To save a toy's gears when its legs are held, the last wheel of the gearbox has to slip on its shaft. Design that wheel. Heights are from its lower face.

- Shaft: 2.5 mm steel, 228 rpm. The wheel is loose on it.
- Driving pinion: acetal, 10 teeth, module 0.5, shift +0.3, centre 10.5 mm away, from -0.2 to +2.7. Ratio 3.2:1. Above the pinion is its own larger wheel, with its underside at +2.7.
- Hub below, fixed to the shaft, acetal: eight face teeth between 3.6 and 5 mm radius, from -0.6 to 0, with 45° flanks. Each is 1.9 mm wide at its foot, the same at both ends.
- Spring above: 3.6 mm across, held under a collar at 6.3. It presses with about 4 N, and 5 N when squeezed by another 0.6.
- It must carry 22 N mm and slip before 30.
- Greased, indoors; 100,000 a year.

Pinion and hub are both acetal, so this wheel is nylon: the pairs run quietly, and nylon stands the knocks of a slipping clutch. The ratio gives 32 teeth, with a shift of -0.3 to suit the pinion.

Eight face teeth on the underside match the hub's, 0.6 mm deep with 45° flanks. The teeth don't widen outward, so their flanks meet only at the inner ends, near 3.65 mm radius. With friction of 0.15, the wheel starts to climb at 4 x 3.65 x 1.35 = 20 N mm, and slips at 5 x 3.65 x 1.35 = 25, with the spring squeezed. At the working 22 it already stands some 0.3 mm up the flanks, but holds. It slips only 12% over the working torque, so the margin at the low end is thin and should be tested.

Depth and thickness are tied together. The wheel is 1.8 mm thick and rises 0.6 in a slip, so it reaches 2.4, still 0.3 under the wheel above and fully in mesh with the pinion. Deeper teeth would soon touch.

The 2.6 mm bore lets it slide and turn on the shaft. The upper face is flat, for the spring.

CAD program (CadQuery, mm):

```python
"""Clutch gear."""

import math
import cadquery as cq

MODULE = 0.5
SHIFT = 0.3
BACKLASH, BORE_PLAY = (0.03, 0.1), 0.1  # off the teeth of pinions and of wheels; with all play taken up, each contact ratio stays over 1.15
WHEEL_T = 32
SHAFT_TOP = 2.5
GEAR_FACE = 1.8
DOG_HIGH = 0.6
DOGS = 8


def slope(degrees):
    return math.tan(math.radians(degrees))


def polar(radius, degrees):
    return radius * math.cos(math.radians(degrees)), radius * math.sin(math.radians(degrees))


def tooth_angle(count, shift, r, module):
    """Half the angle that an involute tooth spans at this radius, in radians."""
    pitch = module * count / 2
    roll = math.sqrt(max((r / pitch / math.cos(math.radians(20))) ** 2 - 1, 0))
    thick = module * (math.pi / 2 + 2 * shift * slope(20)) - BACKLASH[shift < 0]
    return thick / 2 / pitch + slope(20) - math.radians(20) - roll + math.atan(roll)


def teeth(count, shift, start, end, module=MODULE):
    """An involute spur gear with full tips, round roots and a tooth on +x."""
    pitch = module * count / 2
    root, tip = pitch - module * (1.25 - shift), pitch + module * (1 + shift)
    low = max(pitch * math.cos(math.radians(20)), root + module / 4)
    middle = (2 * low + tip) / 3

    def at(r, way, step):
        return polar(r, 360 * step / count + way * math.degrees(tooth_angle(count, shift, r, module)))

    outline = cq.Workplane("XY", origin=(0, 0, start)).moveTo(*at(low, -1, 0))
    for k in range(count):
        outline = (
            outline.threePointArc(at(middle, -1, k), at(tip, -1, k))
            .lineTo(*at(tip, 1, k))
            .threePointArc(at(middle, 1, k), at(low, 1, k))
            .threePointArc(polar(root, 360 * (k + 0.5) / count), at(low, -1, k + 1))
        )
    return outline.close().extrude(end - start)


def dogs(inner, outer, base, rise, turn=0.0):
    """Face teeth of a slip clutch, with flanks at 45 degrees."""
    wide = 2 * inner * math.sin(math.pi / DOGS / 2) + abs(rise) - 0.1
    flank = [(-wide / 2, base), (wide / 2, base), (wide / 2 - abs(rise), base + rise), (abs(rise) - wide / 2, base + rise)]
    dog = cq.Workplane("YZ", origin=(inner, 0, 0)).polyline(flank).close().extrude(outer - inner)
    return [dog.rotate((0, 0, 0), (0, 0, 1), turn + 360 * k / DOGS) for k in range(DOGS)]


part = teeth(WHEEL_T, -SHIFT, 0, GEAR_FACE)
for dog in dogs(3.6, 5, 0, -DOG_HIGH, 180 / DOGS):
    part = part.union(dog)

bore = SHAFT_TOP + BORE_PLAY
result = part.faces(">Z").workplane(origin=(0, 0, 0)).cskHole(bore, bore + 2 * 0.15, 90)
```
